- One post where four things meet in a wafer robot's body: base, cable chain, shell and connector box.
- Datum: body axis; heights over the base's underside; mm.
- Base floor at height 22; M5 screws from below at x/y 64/78 and 73/90.
- Chain: fixed end, 31 wide, on the plane x 58. M4 screws at y 80.5 and 91.5, height 328; a tie saddle (M2.5) at y 86, height 303.
- Shell: 1 mm sheet, inside radius 120.5. Its free edge stands at 52.5° from x; M3 screws at 56.5°, heights 45 and 320.
- Box cover: 1 mm sheet on the plane y 97; M3 screws at x 86, heights 49 and 339. The box's roof is at 351.
- A cable bundle 12.7 thick crosses from box to chain near y 82, height 267.
- Only the chain, 105 g, and its cables load the post. 300 a year.

Chain, shell and cover each need a face in a different direction, and the chain's cables must get past. I mill all of them on one bar of 6061-T6, 323 mm long, so that they can't shift against each other. It stops 6 mm below the box's roof.

- **Chain face:** flat, on an arm 12 mm thick. The M4 threads are 7 mm deep and stay blind, and the M5 foot thread keeps 3.5 mm of metal on each side.
- **Round face:** cut to the shell's 120.5 mm radius. The shell is only 1 mm thick and ends here, so its free edge needs a backing and screws.
- **Rear face:** flat at y 97, with two M3 threads for the box's cover.
- **Notch:** 49 mm high, open toward the body. The bundle passes through the post here instead of bending round it. Its 8.5 mm corners let a 16 mm cutter through the full width.
- **Foot:** two M5 threads, set diagonally, keep the post from turning.

The part in OpenSCAD (millimetres):

```openscad
// Corner post. x and y are from the body's axis; z = 0 is the post's foot, at height 22 over the base's underside.

$fn = 96;
eps = 0.01;

PLATE_R = 125;
FLOOR_Z = 22;
SHELL_R = 121.5;
SHELL_T = 1;
LAND_R = SHELL_R - SHELL_T;
CUT_OUT = [-14, 52.5];
POST_X = 58;
POST_TOP_Z = 345;
POST_NOTCH_Z = [245, 294];
POST_STEPS = [[70, 72], [93, 84]];  // corners of its section
POST_HEEL = [73, 110];
POST_SCREWS = [[64, 78], [73, 90]];
REAR_SHELL_SCREWS = [[56.5, 45], [56.5, 320]];  // degrees, height
BOX_REAR_Y = 98;
BOX_COVER_T = 1;
BOX_REAR_SCREWS = [[86, 49], [86, 339]];  // x, height
CHAIN_Y = 86;
CHAIN_HOLES = 11;
CHAIN_FIXED_Z = 328;
CHAIN_TIE = 25;
PITCH = [[2.5, 0.45], [3, 0.5], [4, 0.7], [5, 0.8]];
THREAD_L = [[3, 7], [4, 10], [5, 11]];  // of a blind thread, where there is room
NOTCH_R = 8.5;  // in the corners of a deep milled notch

CHAIN_SCREWS_Y = [CHAIN_Y - CHAIN_HOLES / 2, CHAIN_Y + CHAIN_HOLES / 2];
rear = BOX_REAR_Y - BOX_COVER_T;

function polar(r, angle) = [r * cos(angle), r * sin(angle)];

module drill(d, depth, above = 0) {
    translate([0, 0, -depth])
        cylinder(d = d, h = depth + above);
}

// Blind thread down from the origin, drilled three pitches deeper.
module tap(m, depth) {
    pitch = lookup(m, PITCH);
    drill(m - pitch, depth + 3 * pitch);
    drill(m, depth, above = 0.2);
}

module round_outer(r) {
    offset(r = r) offset(delta = -r) children();
}

module round_inner(r) {
    offset(r = -r) offset(delta = r) children();
}

// What lies outside the land between two angles.
module sector(start, end) {
    difference() {
        polygon(concat([[0, 0]], [for (k = [0:4]) polar(2 * PLATE_R, start + (end - start) * k / 4)]));
        circle(LAND_R, $fn = 720);
    }
}

// One face carries the cable chain, one the box's cover, and the round one the shell's edge.
module corner_post_profile() {
    inner = POST_STEPS[0];
    outer = POST_STEPS[1];
    round_outer(0.5) round_inner(0.5)
        difference() {
            round_outer(2) round_inner(4)
                polygon([
                    [POST_X, inner[1]], inner, [inner[0], outer[1]], outer,
                    [outer[0], POST_HEEL[1]], [POST_X, POST_HEEL[1]]
                ]);
            translate([POST_HEEL[0], rear])
                square(PLATE_R - POST_HEEL[0]);
            sector(CUT_OUT[1] - 1, 90);
        }
}

// The cables' way into the chain.
module notch() {
    y0 = 50;
    translate([POST_X - eps, 0, 0])
        rotate([90, 0, 90])
            linear_extrude(PLATE_R - POST_X + eps)
                round_outer(NOTCH_R)
                    translate([y0, POST_NOTCH_Z[0] - FLOOR_Z])
                        square([rear - 5 - y0, POST_NOTCH_Z[1] - POST_NOTCH_Z[0]]);
}

difference() {
    linear_extrude(POST_TOP_Z - FLOOR_Z)
        corner_post_profile();

    notch();

    // base plate screws, from below
    for (p = POST_SCREWS)
        translate([p[0], p[1], 0])
            rotate([180, 0, 0])
                tap(5, lookup(5, THREAD_L));

    // shell screws
    for (s = REAR_SHELL_SCREWS)
        rotate([0, 0, s[0]])
            translate([LAND_R, 0, s[1] - FLOOR_Z])
                rotate([0, 90, 0])
                    tap(3, lookup(3, THREAD_L));

    // box cover screws
    for (s = BOX_REAR_SCREWS)
        translate([s[0], rear, s[1] - FLOOR_Z])
            rotate([-90, 0, 0])
                tap(3, lookup(3, THREAD_L));

    // cable chain screws
    for (y = CHAIN_SCREWS_Y)
        translate([POST_X, y, CHAIN_FIXED_Z - FLOOR_Z])
            rotate([0, -90, 0])
                tap(4, 7);

    // tie mount at the chain's foot
    translate([POST_X, CHAIN_Y, CHAIN_FIXED_Z - CHAIN_TIE - FLOOR_Z])
        rotate([0, -90, 0])
            tap(2.5, 5);
}
```
